An infrared receiver sits on top of a toy's tailgate and needs a window that also holds it. One per toy, 50,000 a year.

Heights are from the tailgate's top, which is rounded and only about 11 mm front to back. The receiver is 6.8 x 3 mm and 3.2 high, with its sensitive face upward, 2.5 above the tailgate. It is put in from below, after your part is in place, and its leads hang down.

The tailgate has a slot 10.05 long and 2.75 wide, widened in the middle to 7.3 x 3.5 for the receiver. At both ends of the slot the wall stops 5.2 below the top, with free space underneath.

Signals at 38 kHz arrive from above and all round. The part is fitted by hand from above without tools, and a child's fingers should not pull it off.

Clear polycarbonate passes the infrared and is tough enough for snap legs, so window and fastening are one moulding.

The cap is 9.8 x 5.6 mm and 3.6 high, with rounded top edges that give fingers little to grip. The receiver's pocket is 2.5 deep, which leaves 1.1 of clear wall over it. The pocket has 0.3 of room and the receiver is glued in with clear epoxy, because a press fit would keep the polycarbonate under stress and could craze it.

Two legs, 2.6 wide, go down the slot's ends. Their 0.5 mm barbs catch below the wall, at 5.45 against its 5.2; the 0.25 makes sure they click in whatever the scatter. Going in, each leg bends about 0.43 mm. For 1.1 mm of thickness over 5.45 of length that is 1.5 x 1.1 x 0.43 / 5.45 squared = 2.4% strain, for a moment only.

CAD program (CadQuery, mm):

```python
"""Receiver cap. z = 0 is the tailgate's top, on which it stands."""

import cadquery as cq

SHUT_DRAFT = 3
TAIL_Z = 98
CAP_L = 9.8
CAP_W = 5.6
CAP_H = 3.6
CAP_LEG, CAP_LEG_W, CAP_BARB, RECEIVER, RECEIVER_Z = 5.2, 2.6, 0.5, (6.8, 3, 3.2), TAIL_Z + CAP_H - 1.1
CAP_ROOM = 0.25  # between its barbs and their catches
RECEIVER_ROOM = 0.3  # in the cap's pocket, over the receiver's length and width

end, catch, depth = CAP_L / 2, -CAP_LEG - CAP_ROOM, RECEIVER_Z - TAIL_Z
leg = [(end - 1.1, 0), (end, 0), (end + 0.05, catch), (end + 0.05 + CAP_BARB, catch), (end + CAP_BARB, catch - 0.4), (end - 0.2, catch - 1.7), (end - 1, catch - 1.7)]
seat = (RECEIVER[0] + RECEIVER_ROOM, RECEIVER[1] + RECEIVER_ROOM)

cap = (
    cq.Workplane("XY")
    .placeSketch(cq.Sketch().rect(CAP_L, CAP_W).vertices().fillet(1.5))
    .extrude(CAP_H, taper=3)
    .faces(">Z")
    .edges()
    .fillet(1.1)
)

legs = (
    cq.Workplane("XZ")
    .polyline(leg)
    .close()
    .extrude(5, both=True)
    .intersect(cq.Workplane("YX").rect(CAP_LEG_W, 20).extrude(2 - catch, taper=SHUT_DRAFT))
)
cap = cap.union(legs).union(legs.mirror("YZ"))

# the receiver is glued in with clear epoxy, since a press would craze the polycarbonate
cap = cap.cut(cq.Workplane("XY").rect(*seat).extrude(depth))
cap = cap.cut(cq.Workplane("XY").rect(seat[0] + 0.4, seat[1] + 0.4).extrude(0.3, taper=45))

result = cap
```
